Once the camera of our wafer pre-aligner is focused, its lens barrel must not turn any more. Design the piece that locks it, by hand and without marking the barrel.

The barrel stands upright in a bracket and has an M32 x 1 outside thread. Heights are from the bracket's upper face: the barrel's thread ends 8 mm up, and its grip, 35 mm across, begins at 10 mm. The barrel has to move up and down a little for focusing, with your part already on it. The mouth of the bracket's thread is chamfered to 33 mm.

Around it, four screws with 7 mm washers stand 26.9 mm from the lens's axis, and may sit up to 0.75 mm nearer after adjustment.

Barrel and bracket are aluminium, anodised black because stray light disturbs the picture. The lens is set once, at assembly, and must then hold from 15 to 35 °C. The quantity is 400 a year.

A lock nut does this: turned down on the bracket, it pulls the barrel's thread tight against the bracket's, and nothing presses on the barrel from the side.

It is a ring turned from 6061. Barrel and bracket are aluminium too, so all three grow alike with temperature and the clamping stays. It is anodised black like them.

The outside is 40 mm. That stands 2.5 mm proud of the barrel's grip, so fingers can reach the rim, which is to be knurled. The nearest washer edge can come to 26.9 - 0.75 - 3.5 = 22.65 mm from the axis, 2.65 mm clear of the ring.

At 5 mm high it has about four full turns of thread between its chamfers, and leaves 5 mm free below the grip, so it doesn't hinder focusing. All edges are chamfered 0.5 mm, which leads the thread in and leaves a flat 3 mm wide to bear on the bracket.

The part in build123d (millimetres):

```python
"""Focus lock ring. Its rim is knurled."""

from build123d import *

LEAD_IN = 0.5
BARREL_THREAD = 32
LOCK_RING_D, LOCK_RING_H = 40, 5


def make_ring(inside, outside, high):
    with BuildPart() as ring:
        with BuildSketch():
            Circle(outside / 2)
            Circle(inside / 2, mode=Mode.SUBTRACT)
        extrude(amount=high)
    return ring.part


with BuildPart() as ring:
    add(make_ring(BARREL_THREAD, LOCK_RING_D, LOCK_RING_H))  # M32 x 1
    chamfer(ring.edges().filter_by(GeomType.CIRCLE), LEAD_IN)

result = ring.part
```
